A round satellite antenna, 164 mm in diameter and 0.55 kg with its add-on, must sit at the front left of a tracked robot with a clear view of the sky. Three sets are built a year.

With x rearward, y to the right and z up from the ground, the robot's nose cover has its top at z 430 mm and its left edge at y −212. Two M5 screws that already hold the cover stand at (−560, −194) and (−480, −194) and may be shared. The antenna has one M6 thread in the middle of its flat underside, which is to be at x −520, y −245. There it overhangs the running track. The track starts at y −225, and its cleats reach z 460. Shocks are 3 g, in all weathers.

The antenna has to stand outboard of its screws and above the cleats, so the support steps up and out. A Z folded from 3 mm 5052-H32 does this with two bends.

The foot lies on the cover under the two shared screws. The riser stands at y −214, 11 mm inside the track. The upper leg's top is at z 470, which leaves 7 mm between its underside and the cleats. It reaches 30 mm past the antenna's centre, and a 6 mm hole there takes a pressed-in stud for the antenna's thread.

The bracket is 104 mm wide, which puts its edges 12 mm beyond the centre of each screw. At 3 g the antenna pulls with 16 N, 51 mm from the screws. Over that width the bending stress is about 5 MPa, so the sheet is chosen for stiffness.

It is laser-cut, folded, tumbled to break its edges, and left bare.

The part in FreeCAD (millimetres):

```python
"""Antenna bracket."""

import FreeCAD as App
import Part
from FreeCAD import Vector

CLEAR = {3: 3.4, 4: 4.5, 5: 5.5, 6: 6.6, 8: 9, 10: 11, 12: 12.5, 16: 16.5, 22: 22.5}
DECK_Z = 430
DECK_HALF = 212
FLANGE_Y = 194
TRAY_SCREW_X = (-560, -480)
THIN = 3
DISC_AT = (-520, -245)
DISC_Z = 470


def holes(shape, d, depth, *places):
    return shape.cut([Part.makeCylinder(d / 2, depth, Vector(x, y, z - depth)) for x, y, z in places])


def round_bends(shape, r, *corners):
    """Rounds the edges along x that run through the (y, z) corners."""
    edges = [
        e for e in shape.Edges
        if any(all(abs(v.Y - y) < 1e-4 and abs(v.Z - z) < 1e-4 for v in e.Vertexes) for y, z in corners)
    ]
    return shape.makeFillet(r, edges)


riser = -DECK_HALF - 2
x0 = TRAY_SCREW_X[0] - 12
x1 = TRAY_SCREW_X[1] + 12

section = [
    (14 - FLANGE_Y, DECK_Z + THIN),
    (riser + THIN, DECK_Z + THIN),
    (riser + THIN, DISC_Z),
    (DISC_AT[1] - 30, DISC_Z),
    (DISC_AT[1] - 30, DISC_Z - THIN),
    (riser, DISC_Z - THIN),
    (riser, DECK_Z),
    (14 - FLANGE_Y, DECK_Z),
]
outline = Part.makePolygon([Vector(x0, y, z) for y, z in section + section[:1]])
bracket = Part.Face(outline).extrude(Vector(x1 - x0, 0, 0))
bracket = round_bends(bracket, THIN, (riser + THIN, DECK_Z + THIN), (riser, DISC_Z - THIN))
bracket = round_bends(bracket, THIN + THIN, (riser, DECK_Z), (riser + THIN, DISC_Z))

bracket = holes(bracket, CLEAR[5], THIN, *[(x, -FLANGE_Y, DECK_Z + THIN) for x in TRAY_SCREW_X])
bracket = holes(bracket, 6, THIN, (*DISC_AT, DISC_Z))

result = bracket
Part.show(result)
```
